In a tracked vehicle's bogie, two plates of this kind form the front lever, which links a wheel, a shock absorber and the bogie's pivot. Taking the pivot's centre as datum, with x toward the wheel and z up, the 20 mm wheel axle is at x 103, z -83 and the shock's 10 mm pin at x 70, z 72; the rear lever's eye, 20 mm in radius, turns round the pivot in this very plane, so the plate hands its load to a 3 mm steel packing on its outer face, and through that to the lap, an 8 mm plate that turns on the pivot; the packing covers the area beyond x 6 and outside a 22 mm radius, up to x 35 and 29 mm above and below, with 4 mm jig pins at (15, 24) and (25, -16). On a crest each plate gets 705 N up at the axle and 1,010 N at the shock's pin, away from the pivot, with three times that in a drop; it lives in mud, and 240 are made a year.

Three points must be joined, and the one at the pivot is already occupied. The plate therefore stops short of it: a 22 mm radius is cut away round the pivot, 2 mm clear of the rear lever's eye. Beside that cut the plate widens to match the packing, which is welded on there. Two 4 mm holes take the jig's pins.

It is laser-cut from 8 mm S355, which welds well and gives the axle and the shock's pin a fair length of bore. Both holes are reamed, with 0.8 mm lead-ins.

The outline is a triangle round the three points with a window in it, leaving struts at least 19 mm wide. Resolving the loads at the shock's pin puts about 1,200 N in the strut toward the pivot. Over 26 x 8 mm that is 6 MPa. The lap takes this pull 11 mm to one side of the plate's middle, though, and those 13 N m bend the strut across its 8 mm, which adds up to 48 MPa. Together that is about 54 MPa, or 160 MPa in a drop, under half of S355's yield of 355 MPa, so there is metal to spare for the window.

The model, in OpenSCAD:

```openscad
// Front lever, drawn flat: the origin is the pivot's centre, x points to the wheel, and y is the brief's z.
// Stops short of the pivot, which it reaches through packing and lap.

$fn = 96;

BAND_T = 18;
LUG_H = 14;
WHEEL_D = 130;
WHEEL_Z = LUG_H + BAND_T + WHEEL_D / 2;
PIVOT_Z = 180;
LEVER_AXLE = [103, WHEEL_Z - PIVOT_Z];  // from the bogie pin
LEVER_EYE = [70, 72];
PLATE_T = 8;
LEVER_R = 20;
LAP_R = 35;
LAP_H = 58;
LAP_HOLES = [[15, 24], [25, -16]];  // pins of the welding jig
AXLE_D = 20;
LEAD_IN = 0.8;  // chamfer at each mouth of the bores for the axle and the shock's pin
EYE_PIN_D = 10;
eps = 0.01;

// A hole with a lead-in at both mouths.
module fitting_hole(d, low, high) {
    mouth_r = d / 2 + LEAD_IN + eps;
    rotate_extrude()
        polygon([
            [0, low - eps], [mouth_r, low - eps], [d / 2, low + LEAD_IN],
            [d / 2, high - LEAD_IN], [mouth_r, high + eps], [0, high + eps]
        ]);
}

module lever_outline() {
    difference() {
        hull() {
            translate(LEVER_AXLE) circle(LEVER_R);
            translate(LEVER_EYE) circle(11.5);
            translate([14, 2]) circle(10);
        }
        // window
        offset(r = 6) offset(delta = -6)
            polygon([[44, 14], [45, -6], [94, -60], [69, 42]]);
    }
}

module lap_outline() {
    offset(r = 8) offset(delta = -8)
        intersection() {
            circle(LAP_R);
            square([2 * LAP_R, LAP_H], center = true);
        }
}

// The part of the lap that clears the rear lever's eye.
module packing_outline() {
    intersection() {
        lap_outline();
        translate([6, -LAP_R]) square(2 * LAP_R);
    }
}

difference() {
    linear_extrude(PLATE_T)
        difference() {
            union() {
                lever_outline();
                packing_outline();
            }
            circle(LEVER_R + 2);
            for (spot = LAP_HOLES)
                translate(spot) circle(2);
        }
    translate(LEVER_AXLE) fitting_hole(AXLE_D, 0, PLATE_T);
    translate(LEVER_EYE) fitting_hole(EYE_PIN_D, 0, PLATE_T);
}
```
